A maker's mark at least 12 mm across has to sit on the handle of a pair of kitchen shears and never rub off or fall out, through years of washing; we need 50,000 a year. The plastic has a round recess, 14.4 mm wide and 1.1 mm deep, and from its floor a 6.4 mm hole leads down 0.9 mm to a 4 mm thick hardened steel tang with a 6 mm reamed bore. A latch passes 1.5 mm above the handle's surface, and more plastic closes the bore at the tang's far face.

Only the steel can hold the piece for years, so the emblem has a stem that is pressed into the tang. It is cold headed in one piece from 304 stainless, knurled and polished. The stem measures 6.04 mm over the knurl, and since 304 is softer than the tang, the knurl crushes in the 6 mm bore.

The stem is 4.5 mm long: 3.6 mm of it is in the steel, and it ends 0.4 mm short of the plastic behind. A 0.4 mm chamfer starts it in the bore.

The disc is 14 mm wide, with 0.2 mm of play in its recess. Its rim stands 0.4 mm above the plastic, with a rounded corner that doesn't scratch the palm, and the slight dome rises to 0.8 mm. That leaves 0.7 mm under the latch.

A plain disc would stay on for years and still show no maker, so the mark is struck into the dome with the head: a ring 12 mm across round six rays, all sunk 0.2 mm deep. Sunk, it outlasts the polishing and takes nothing from the room under the latch. It looks the same at every sixth of a turn, so the emblem needn't be lined up closely in the press.

The brief gives no artwork. If the maker has a figure of its own, it takes the place of the rays, at the same depth, before the heading tools are made. One with a top and a bottom must also be turned upright in the press.

CAD program (FreeCAD, mm):

```python
"""Emblem."""

import math

import FreeCAD as App
import Part
from FreeCAD import Vector

EMBLEM_D, EMBLEM_RIM, EMBLEM_H = 14, 1.5, 1.9
EMBLEM_BORE, EMBLEM_GRIP, EMBLEM_STEM_L = 6, 0.04, 4.5  # its stem is pressed into the tang, where its soft knurl crushes
RIM_R = 0.4  # rounds the corner of the disc's rim
MARK_D, MARK_LINE, MARK_DEPTH = 12, 0.8, 0.2  # the maker's mark, struck into the dome: a ring round rays
RAYS, RAY_R, RAY_L = 6, 3, 3  # number, radius of their middles, and length
EMBLEM_STEM_R = (EMBLEM_BORE + EMBLEM_GRIP) / 2

EMBLEM_STEM = [(EMBLEM_STEM_R, 0), (EMBLEM_STEM_R, 0.4 - EMBLEM_STEM_L), (EMBLEM_STEM_R - 0.4, -EMBLEM_STEM_L)]
d = EMBLEM_D
rim = EMBLEM_RIM
height = EMBLEM_H
shank = EMBLEM_STEM
rise = height - rim

dome_r = (d**2 / 4 + rise**2) / (2 * rise)
dome_mid = Vector(d / 4, 0, height - dome_r + math.sqrt(dome_r**2 - d**2 / 16))

points = [(0, height), (0, shank[-1][1]), *shank[::-1], (d / 2, 0), (d / 2, rim)]
points = [Vector(x, 0, z) for x, z in points]
edges = [Part.LineSegment(a, b).toShape() for a, b in zip(points, points[1:])]
edges.append(Part.Arc(points[-1], dome_mid, points[0]).toShape())
result = Part.Face(Part.Wire(edges)).revolve(Vector(0, 0, 0), Vector(0, 0, 1), 360)

rim_edge = min(result.Edges, key=lambda e: e.CenterOfMass.distanceToPoint(Vector(0, 0, rim)))
result = result.makeFillet(RIM_R, [rim_edge])

# The mark's floor follows the dome, so it is equally deep all over.
ring = Part.makeCylinder(MARK_D / 2, 2 * height).cut(Part.makeCylinder(MARK_D / 2 - MARK_LINE, 2 * height))

r = MARK_LINE / 2
x0 = RAY_R - RAY_L / 2 + r
x1 = RAY_R + RAY_L / 2 - r
slot = Part.Wire([
    Part.LineSegment(Vector(x0, -r, 0), Vector(x1, -r, 0)).toShape(),
    Part.Arc(Vector(x1, -r, 0), Vector(x1 + r, 0, 0), Vector(x1, r, 0)).toShape(),
    Part.LineSegment(Vector(x1, r, 0), Vector(x0, r, 0)).toShape(),
    Part.Arc(Vector(x0, r, 0), Vector(x0 - r, 0, 0), Vector(x0, -r, 0)).toShape(),
])
ray = Part.Face(slot).extrude(Vector(0, 0, 2 * height))
rays = [ray.rotated(Vector(0, 0, 0), Vector(0, 0, 1), 30 + i * 360 / RAYS) for i in range(RAYS)]

mark = ring.multiFuse(rays).cut(result.translated(Vector(0, 0, -MARK_DEPTH)))
result = result.cut(mark)
Part.show(result)
```
